- Stiffens the corner where a chassis side sill meets the upright tower of a small crane.
- Datum: front axle line for distances rearward, floor for heights, machine's middle for widths.
- Sill: steel tube 50 wide, 100 high, 4 wall, top at 190, from 340 to 390 out. Tower's front face: 772 back.
- A front wheel pushes up with about 6.0 kN at the axle line, half of the loaded machine's weight.
- Room across: batteries reach 336 out, cover lugs start at 381 out, and the tips of their screws at 380.
- A sloping cover stands above, at 527 high near the tower.
- Painted with the chassis; outdoor use.
- Two per machine, 80 a year.

At the tower, 6.0 kN on a 0.772 m lever makes 4.6 kN·m. The sill alone has about 27,500 mm³ of section, so it would see 168 MPa right at a welded corner that flexes with every bump. A web on top of the sill makes that corner deeper.

The brace is a flat 6 mm S355 plate, laser cut and welded on. It stands 240 mm high at the tower and runs 432 mm forward along the sill. Where it ends, the moment is down to 2.0 kN·m and the sill carries it at about 74 MPa. The plate tapers with the moment and finishes 12 mm high. Being flat and thin, it fits between batteries and cover lugs.

The part in CadQuery (millimetres):

```python
"""Sill brace, lying flat: x runs forward from the front axle line (rearward is negative), y up from the floor, z through the plate from its own face. On the machine it stands upright, from 373 to 379 out from the middle."""

import cadquery as cq


FLOOR_Z = 80
FLOOR_T = 10
DECK = FLOOR_Z + FLOOR_T
SILL_H = 100
SILL_TOP = DECK + SILL_H
BRACE_T = 6
BRACE_TIP = -340
BRACE_TOP = 430
TOWER_X = -772


def make_sill_brace():
    return (
        cq.Workplane("XY")
        .polyline([
            (TOWER_X, SILL_TOP),
            (BRACE_TIP, SILL_TOP),
            (BRACE_TIP, SILL_TOP + 12),
            (TOWER_X + 20, BRACE_TOP),
            (TOWER_X, BRACE_TOP),
        ])
        .close()
        .extrude(BRACE_T)
    )


result = make_sill_brace()
```
